A palletizing station stands on a welded steel base. This beam closes the base at the operator's end and passes the load to two levelling feet. Positions count from the middle of the beam, across the station.

- Two side rails of 120 × 120 mm section butt against its rear face, centred at ±360 mm.
- A deck plate lies on rails and beam, 120 mm above their common underside.
- A 4 mm plate closes each end; over both plates the width is 840 mm.
- Under the beam, at ±358 mm and on its centreline, sit two threaded pads for M20 feet. The stems rise up to 30 mm above the beam's underside.
- Each foot carries up to 3 kN.
- Indoor use on washed floors; 200 a year.

The rails fix the height at 120 mm, and a square hollow section of the same size lets deck and pads lie flush on all of them. I take S235 tube, 120 × 120 × 5 mm. The end plates take 4 mm each, so it is sawn to 840 − 8 = 832 mm.

Bending in the beam is small, because each foot stands within 2 mm of a rail's centreline. The joint with the rail takes the 60 mm from the beam's centreline to the rail's end: 3 kN × 60 mm = 180 Nm. On a section modulus of 80,900 mm³, that of a 5 mm wall, this is 2 MPa.

The stems need somewhere to go when the feet are screwed in, so the lower wall has two 22 mm holes at ±358 mm. They clear M20; the thread itself is in the pads. Sawing and two drilled holes are all the work. The beam is welded into the base and powder-coated with it.

CAD program (CadQuery, mm):

```python
"""Front beam."""

import cadquery as cq

CLEAR = {3: 3.4, 4: 4.5, 5: 5.5, 6: 6.6, 8: 9, 10: 11, 12: 13.5, 16: 17.5, 20: 22}
BASE_WIDTH = 840
TUBE, TUBE_WALL, TUBE_CORNER, TUBE_CAP_T = 120, 5, 10, 4
FOOT_THREAD = 20
FOOT_INSET = 62


def box_tube(width, height, wall, corner, length):
    """Hollow section along x, about its middle."""
    outer = cq.Workplane("XY").box(length, width, height).edges("|X").fillet(corner)
    inner = (
        cq.Workplane("XY")
        .box(length, width - 2 * wall, height - 2 * wall)
        .edges("|X")
        .fillet(corner - wall)
    )
    return outer.cut(inner)


FRONT_BEAM_LENGTH = BASE_WIDTH - 2 * TUBE_CAP_T
FOOT_Y = BASE_WIDTH / 2 - FOOT_INSET

foot_holes = (
    cq.Workplane("XY", origin=(0, 0, -TUBE / 2))
    .pushPoints([(-FOOT_Y, 0), (FOOT_Y, 0)])
    .circle(CLEAR[FOOT_THREAD] / 2)
    .extrude(TUBE_WALL)
)

result = box_tube(TUBE, TUBE, TUBE_WALL, TUBE_CORNER, FRONT_BEAM_LENGTH).cut(foot_holes)
```
